Please design the left half of a rope climber's housing. x runs from the middle, h up from the end plates' lower edge, y back from the front plate's face.

Gaskets press on its ends at y 12.4 and 209.6. The plates cover x -100 and h 0 to 224; their lands reach in to x -95.2, h 4.8 to 219.2, and stop 0.4 mm short of the housing's ends. Ribs on the lands' edge go 2.1 mm into the housing, along the wall from h 40 to 184 and under the roof from x -65 to -12. The other half meets it at x 0, in roof and floor.

Left wall (y, h): M16 buttons at (70, 150) and (70, 100); M8 aerial at (135, 135); a lever boot for a 34 mm hole at (181.7, 80); M4 guard screws at y 158 and 202, h 61 and 99.

Floor (x, y): M4 screws from below at (-75, 30.5), (-75, 189.5), (-74.5, 139.5) and (-74.5, 175.5), holding a cage and a 0.6 kg resistor; a grommet for a 14 mm hole at (-42, 50).

Boot and grommet suit 2 mm panels. Rain, IP54; 200 a year.

Boot and grommet settle the thickness: 2 mm. A channel with two bends then makes wall, roof and floor from one laser-cut blank, with every hole cut flat. 5052-H32 bends to the 3 mm inside radius and welds well, so the open edges at x 0 are left square for a butt seam to the other half.

The wall's outside lies at x -98, and roof and floor at h 222 and 2. That keeps the shell 2 mm inside the plates' edges and leaves 0.8 mm to the ribs on their lands, room for a welded part that isn't quite true. Its length is 197.2 mm, from gasket to gasket.

The buttons get 16.2 mm holes and the aerial 8.2 mm. M4 in 2 mm sheet would have fewer than three threads, so those eight places are 5.4 mm holes for clinch nuts, pressed in before welding.

CAD program (CadQuery, mm):

```python
"""Left shell. Its front end lies on y 0, which is y 12.4 in the brief; z 0 is its mid-height, h 112 in the brief."""

import math
import cadquery as cq

PLATE_H = 224
FRONT_T = 10
DEPTH = 218
REAR_T = 6
SHELL_W, SHELL_H, SHELL_T, SHELL_R = 196, 220, 2, 3
GASKET_SET = 2.4
SHELL_L = DEPTH - FRONT_T - REAR_T - 2 * GASKET_SET
AXIS = (20, 80)
CAGE_LEFT = -86
CAGE_W = 115
CAGE_FRONT = 20
CAGE_T = 1.5
CAGE_L = 180
CAGE_SCREWS = [(x, y) for x in (11, CAGE_W - 11) for y in (10.5, CAGE_L - 10.5)]
RING_AT = 61
RING_L = 43
MOTOR_AT = RING_AT + RING_L
MOTOR_L = 57
SHIELD_T = 5
SHIELD_AT = MOTOR_AT + MOTOR_L
BRAKE_AT = SHIELD_AT + SHIELD_T
YOKE_AT = BRAKE_AT + 24
RELEASE = 8
LEVER_SWING = (AXIS[0] + SHELL_W / 2) * math.tan(math.radians(RELEASE))
BOOT_AT = (YOKE_AT - LEVER_SWING / 2, AXIS[1])
BOOT_HOLE = 34
GUARD_SCREWS = [(y, AXIS[1] + side * 19) for y in (158, 202) for side in (-1, 1)]
STOP_AT, SWITCH_AT, RADIO_AT, PANEL_HOLE, RADIO_HOLE = (70, 150), (70, 100), (135, 135), 16.2, 8.2  # depth and height on the left wall, at the free hand
RESISTOR = (80, 80, 80)
RESISTOR_FEET = (46, 18)
RESISTOR_GAP = 1
RESISTOR_AT = (CAGE_LEFT + CAGE_W / 2, CAGE_FRONT + CAGE_L - CAGE_T - RESISTOR_GAP - RESISTOR[1] / 2)
GROMMET_AT, GROMMET = (-42, 50), (14, 0)  # hole in the shell, bore
CLINCH = {4: (7.9, 5.4)}  # body, shank

CAGE_NUTS = [(CAGE_LEFT + x, CAGE_FRONT + y) for x, y in CAGE_SCREWS]
RESISTOR_NUTS = [(RESISTOR_AT[0] + a * RESISTOR_FEET[0], RESISTOR_AT[1] + b * RESISTOR_FEET[1]) for a in (-1, 1) for b in (-1, 1)]
FLOOR_NUTS = [(x, y) for x, y in CAGE_NUTS + RESISTOR_NUTS if x < 0]  # the others are in the right half
FLOOR_HOLES = [(FLOOR_NUTS, CLINCH[4][1]), ([GROMMET_AT], GROMMET[0])]
WALL_HOLES = [([STOP_AT, SWITCH_AT], PANEL_HOLE), ([RADIO_AT], RADIO_HOLE), ([BOOT_AT], BOOT_HOLE), (GUARD_SCREWS, CLINCH[4][1])]
SHELL_FROM = FRONT_T + GASKET_SET


def shell_block(inset=0):
    """The left half of the shell's section, as a solid block."""
    return (
        cq.Workplane("XY", origin=(-SHELL_W / 2 + inset, 0, 0))
        .box(SHELL_W / 2 - inset, SHELL_L, SHELL_H - 2 * inset, centered=(False, False, True))
        .edges("|Y and <X")
        .fillet(SHELL_R + SHELL_T - inset)
    )


def make_left_shell():
    """One of two channels, butt-welded along the middle of roof and floor."""
    shell = shell_block().cut(shell_block(SHELL_T))
    floor = cq.Workplane("XY", origin=(0, -SHELL_FROM, -SHELL_H / 2))
    for places, d in FLOOR_HOLES:
        shell = shell.cut(floor.pushPoints(places).circle(d / 2).extrude(2 * SHELL_T))
    wall = cq.Workplane("YZ", origin=(0, -SHELL_FROM, -PLATE_H / 2))
    for places, d in WALL_HOLES:
        shell = shell.cut(wall.pushPoints(places).circle(d / 2).extrude(-SHELL_W / 2))
    return shell


result = make_left_shell()
```
